- Job: the middle of a small servo's housing. It holds the motor, carries its heat away and joins an upper and a lower cover, both 40 x 20 mm outside.
- Datum: middle of the footprint, lower edge at height 0; the upper cover's skirt begins at 19.6.
- Motor: 17 mm across, upright at x = -9.85, from height 0 to 18. It makes 14 W for seconds at stall.
- Gear deck: 38.0 x 18.0, corner radius 1.7, its underside at height 18.0.
- Circuit board: 0.8 thick, pushed up from below until its top is at 3.9. Lips of the lower cover, 38.0 x 18.0 over all, enter by 1 mm.
- Potentiometer with screws: at x = 10, 17.1 wide across the case, between board and deck.
- Four 2 mm screws run the full height at x = ±17.7, y = ±7.7.
- The housing passes a 40.5 x 20.5 opening.
- 20,000 a year.

The motor's heat has to reach the outside, so this part is aluminium. Nearly everything in it runs straight through from end to end, which suits an extrusion: one cheap die gives the outer wall, the motor's cradle, the room for the electronics and four screw channels. The channels are open through 1.4 mm slits, so the die needs no loose 2.3 mm cores.

The outside is 39.8 x 19.8, just inside the covers, with 1.15 mm walls. The cradle is extruded at 16.6 and bored to 17.1. That leaves 0.05 mm round the can for heat-conducting silicone; air there would cost about 37 K at 14 W, the silicone about 1 K.

Sawn a little long, the piece is faced to 19.5 high, and each end is milled out to 38.1 x 18.1: 1.5 deep above for the deck, 3.9 deep below, which makes the board's ledge. Both rebates have 0.3 lead-ins. Anodising finishes it.

The model, in CadQuery:

```python
"""Middle case. Heights here count from the underside of the lower cover: the case's lower edge, the brief's height 0, is at z = 4.2."""

from math import atan2, degrees, sqrt
import cadquery as cq

LENGTH, WIDTH, CORNER_R = 40, 20, 2
Z_CASE_FOOT, Z_CASE_TOP, CASE_INSET = 4.2, 23.7, 0.1
CASE_WALL, CRADLE_WALL, CRADLE_STOCK = 1.15, 1.2, 0.25  # the cradle is extruded small, and bored
CRADLE_PLAY = 0.1  # filled with heat-conducting silicone, which beds the motor in the case
CHANNEL_D, CHANNEL_SLIT, DIE_R = 4.5, 1.4, 0.4  # screw channels of the extrusion
ROOM_L = 38.1
ROOM_W = 18.1
ROOM_R = 1.7
SCREW_X = 17.7
SCREW_Y = 7.7
SCREW_HOLE = 2.3
STAGE_1 = dict(module=0.3, pinion=10, wheel=49)  # the gears' centre distances place the motor
STAGE_4 = dict(module=0.4, pinion=13, wheel=42)
X_OUTPUT = 10
X_CENTRE = X_OUTPUT - STAGE_4["module"] * (STAGE_4["pinion"] + STAGE_4["wheel"]) / 2
X_MOTOR = X_CENTRE - STAGE_1["module"] * (STAGE_1["pinion"] + STAGE_1["wheel"]) / 2
LEAD_IN = 0.3
Z_DECK_FOOT = 22.2
MOTOR_D = 17
Z_BOARD = 7.3
BOARD_T = 0.8
CRADLE_D = MOTOR_D + CRADLE_PLAY
CORNERS = [(i * SCREW_X, j * SCREW_Y) for i in (-1, 1) for j in (-1, 1)]


def slab(length, width, radius, z0, z1):
    """An upright block with round corners."""
    return (
        cq.Workplane("XY", origin=(0, 0, z0))
        .rect(length, width)
        .extrude(z1 - z0)
        .edges("|Z")
        .fillet(radius)
    )


def electronics_room():
    """The room between the cradle, the case walls and the two screw channels beside it."""
    x_wall = LENGTH / 2 - CASE_INSET - CASE_WALL
    y_wall = WIDTH / 2 - CASE_INSET - CASE_WALL
    cradle_r = CRADLE_D / 2 + CRADLE_WALL
    channel_r = CHANNEL_D / 2
    x_cradle = X_MOTOR + sqrt(cradle_r**2 - y_wall**2)
    x_channel = SCREW_X - sqrt(channel_r**2 - (y_wall - SCREW_Y) ** 2)
    y_channel = SCREW_Y - sqrt(channel_r**2 - (x_wall - SCREW_X) ** 2)
    x_mid, y_mid = SCREW_X - channel_r / sqrt(2), SCREW_Y - channel_r / sqrt(2)
    return (
        cq.Workplane("XY", origin=(0, 0, Z_CASE_FOOT))
        .moveTo(x_cradle, -y_wall)
        .lineTo(x_channel, -y_wall)
        .threePointArc((x_mid, -y_mid), (x_wall, -y_channel))
        .lineTo(x_wall, y_channel)
        .threePointArc((x_mid, y_mid), (x_channel, y_wall))
        .lineTo(x_cradle, y_wall)
        .threePointArc((X_MOTOR + cradle_r, 0), (x_cradle, -y_wall))
        .close()
        .extrude(Z_CASE_TOP - Z_CASE_FOOT)
        .edges("|Z")
        .fillet(2 * DIE_R)
    )


def cradle_bore(radius):
    return (
        cq.Workplane("XY", origin=(X_MOTOR, 0, Z_CASE_FOOT))
        .circle(radius)
        .extrude(Z_CASE_TOP - Z_CASE_FOOT)
    )


def extrusion():
    """The extrusion: a cradle for the motor, a room for the electronics, and four open screw channels."""
    length, width = LENGTH - 2 * CASE_INSET, WIDTH - 2 * CASE_INSET
    height = Z_CASE_TOP - Z_CASE_FOOT
    z_mid = (Z_CASE_TOP + Z_CASE_FOOT) / 2
    body = (
        slab(length, width, CORNER_R - CASE_INSET, Z_CASE_FOOT, Z_CASE_TOP)
        .cut(electronics_room())
        .cut(cradle_bore(CRADLE_D / 2 - CRADLE_STOCK))
    )
    hole_and_slit = (
        cq.Workplane("XY")
        .cylinder(height, SCREW_HOLE / 2)
        .union(cq.Workplane("XY").box(CHANNEL_D, CHANNEL_SLIT, height, centered=(False, True, True)))
    )
    mouths = []
    for x, y in CORNERS:
        angle = degrees(atan2(-y, (X_MOTOR if x < 0 else X_OUTPUT) - x))
        channel = cq.Location((x, y, z_mid), (0, 0, 1), angle)
        body = body.cut(cq.Workplane(obj=hole_and_slit.val().moved(channel)))
        for side in (-1, 1):
            mouth = channel * cq.Location((CHANNEL_D / 2, side * CHANNEL_SLIT / 2, 0))
            mouths.append(mouth.toTuple()[0])
    edges = [body.edges(cq.selectors.NearestToPointSelector(mouth)).val() for mouth in mouths]
    return body.newObject(edges).fillet(DIE_R)


case = extrusion().cut(cradle_bore(CRADLE_D / 2))

# Rebate for the deck and ledge for the board, each with a lead-in
case = (
    case.cut(slab(ROOM_L, ROOM_W, ROOM_R, Z_DECK_FOOT, Z_CASE_TOP))
    .cut(slab(ROOM_L, ROOM_W, ROOM_R, Z_CASE_FOOT, Z_BOARD + BOARD_T))
    .faces(">Z or <Z")
    .edges(
        cq.selectors.BoxSelector(
            (-ROOM_L / 2 - LEAD_IN, -ROOM_W / 2 - LEAD_IN, Z_CASE_FOOT - 1),
            (ROOM_L / 2 + LEAD_IN, ROOM_W / 2 + LEAD_IN, Z_CASE_TOP + 1),
            boundingbox=True,
        )
    )
    .chamfer(LEAD_IN)
)

result = case
```
